This is the last link of a 165 kg robot: it joins the output of the final hollow reducer to a tool face to ISO 9409-1-125-6-M10, 135 mm in front of the reducer's face. That output is 152 mm in diameter and stands 8 mm out of its case, with six M10 threads on a 104 mm circle, the first at 15°, and two 10 mm dowels that stand out 12 mm on the same circle at 45° and 225°; an O-ring in its face, of 85 mm bore and 2 mm cord, seals against the carrier; in its centre a fixed 65 mm tube reaches 14 mm past the face and needs an 80 × 8 mm shaft seal round it. Hoses in a bundle up to 35 mm across come out of the tube and must be able to leave sideways, the load's centre lies up to 250 mm beyond the tool face, weld spatter flies, and 1,500 are needed a year.

The part is a short, stiff spool: a web on the reducer, a 20 mm tool plate, and two posts between them. Sand-cast ductile iron gives this in one piece, and both ends are machined.

The opening between the posts is 122 × 88 mm and runs right through, so the hoses leave on either side and a hand can reach them. Halfway up the opening the load's moment is 165 × 9.81 × 0.32 = 518 N m, which causes under 10 MPa in the posts. Stiffness sets their thickness.

A 5 mm lip centres the carrier on the 152 mm output, and the dowels carry torque. The web is 18 mm thick under the M10 heads, and holds the seal in a bore 9 mm deep. The heads lie under the tool plate, so 17 mm holes through the plate let screws and key pass. They fall between the standard tool threads.

The model, in CadQuery:

```python
"""Tool carrier."""

import math
import cadquery as cq

TOOL_LENGTH = 355
STOCK = 3  # machining allowance on sand castings
LEAD = 0.8  # lead-in chamfer of bores
PILOT_PLAY = 0.1
DRILL_POINT = 140

J6_OUTPUT_X = 220
CARRIER_WEB = 18
REDUCER_OUTPUT = 152
SCREW_CIRCLE, SCREW_CLEARANCE = 104, 11
OUTPUT_LIP = 5
WITNESS = (3, 3)
CARRIER_R, CARRIER_FLAT, TOOL_PLATE, WINDOW = (100, 90), 84, 20, (88, 122)
TOOL_CIRCLE, TOOL_PILOT, TOOL_DOWEL = 125, 80, 10  # threads, pilot and dowel hole to ISO 9409-1-125-6-M10


def bore(d, floor, mouth):
    """The cutter of a bore about Z, from its floor to its mouth, with a lead-in chamfer."""
    r, way = d / 2, math.copysign(1, mouth - floor)
    return (
        cq.Workplane("XZ")
        .polyline([
            (0, floor), (r, floor), (r, mouth - way * LEAD), (r + LEAD, mouth),
            (r + LEAD, mouth + way * 0.1), (0, mouth + way * 0.1),
        ])
        .close()
        .revolve(360, (0, 0), (0, 1))
    )


def drilled(d, depth, ream=False):
    """The cutter of a blind hole that goes down from the origin. depth is that of the full diameter."""
    drill, deep = (d - 0.3, depth + 0.55) if ream else (d, depth)
    point = drill / 2 / math.tan(math.radians(DRILL_POINT / 2))
    step = [(drill / 2, -depth), (drill / 2, -deep)] if ream else []
    return (
        cq.Workplane("XZ")
        .polyline([(0, 0), (d / 2, 0), (d / 2, -depth), *step, (0, -deep - point)])
        .close()
        .revolve(360, (0, 0), (0, 1))
    )


# The reducer's face is z = 0.
length, (rear, front) = TOOL_LENGTH - J6_OUTPUT_X, CARRIER_R
casting = (
    cq.Workplane("XZ")
    .polyline([
        (28, -STOCK), (72, -STOCK), (73, -OUTPUT_LIP - STOCK), (82, -OUTPUT_LIP - STOCK),
        (83, 6), (rear, 8), (front, length + STOCK), (27, length + STOCK),
        (27, length - TOOL_PLATE), (front - 13, length - TOOL_PLATE),
        (rear - 16, CARRIER_WEB + 2), (28, CARRIER_WEB + 2),
    ])
    .close()
    .revolve(360, (0, 0), (0, 1))
)
casting = casting.edges("%CIRCLE").filter(lambda e: abs(e.radius() - rear) < 0.01).fillet(3)
casting = (
    casting.edges("%CIRCLE")
    .filter(lambda e: min(abs(e.radius() - front + 13), abs(e.radius() - rear + 16)) < 0.01)
    .fillet(8)
)
window = (
    cq.Workplane("YZ", origin=(0, 0, CARRIER_WEB + 4 + WINDOW[0] / 2))
    .slot2D(WINDOW[1], WINDOW[0])
    .extrude(rear, both=True)
)
casting = casting.intersect(cq.Workplane("XY").box(2 * CARRIER_FLAT, 400, 400)).cut(window)

# Faces and seats first, then the holes.
tool_face = cq.Workplane("XY", origin=(0, 0, length))
carrier = (
    casting
    # lip
    .cut(cq.Workplane("XY", origin=(0, 0, -OUTPUT_LIP)).circle(170 / 2).extrude(-STOCK))
    # reducer seat
    .cut(bore(REDUCER_OUTPUT + PILOT_PLAY, 0, -OUTPUT_LIP))
    # tube seal seat
    .cut(bore(80, 9, 0))
    # tube hole
    .cut(cq.Workplane("XY", origin=(0, 0, 9)).circle(68 / 2).extrude(CARRIER_WEB - 6))
    # tool face
    .cut(tool_face.circle(190 / 2).extrude(STOCK))
    # tool pilot
    .cut(bore(TOOL_PILOT, length - TOOL_PLATE - 1, length))
)

# dowel holes
dowel_hole = drilled(10, 13, ream=True).rotate((0, 0, 0), (1, 0, 0), 180).translate((SCREW_CIRCLE / 2, 0, 0))
for angle in (45, 225):
    carrier = carrier.cut(dowel_hole.rotate((0, 0, 0), (0, 0, 1), angle))

carrier = (
    carrier
    # zero mark
    .cut(drilled(*WITNESS).rotate((0, 0, 0), (1, 0, 0), -90).translate((0, rear, 16)))
    # tool threads
    .cut(tool_face.polarArray(TOOL_CIRCLE / 2, 0, 360, 6).circle(10 / 2).extrude(-TOOL_PLATE - 3))
    # dowel hole
    .cut(drilled(TOOL_DOWEL, 12, ream=True).translate((0, TOOL_CIRCLE / 2, length)))
    # driver holes and screw seats
    .cut(tool_face.polarArray(SCREW_CIRCLE / 2, 15, 360, 6).circle(17 / 2).extrude(CARRIER_WEB - length))
    # screw holes
    .cut(
        cq.Workplane("XY")
        .polarArray(SCREW_CIRCLE / 2, 15, 360, 6)
        .circle(SCREW_CLEARANCE / 2)
        .extrude(CARRIER_WEB + 0.5)
    )
)

result = carrier
```
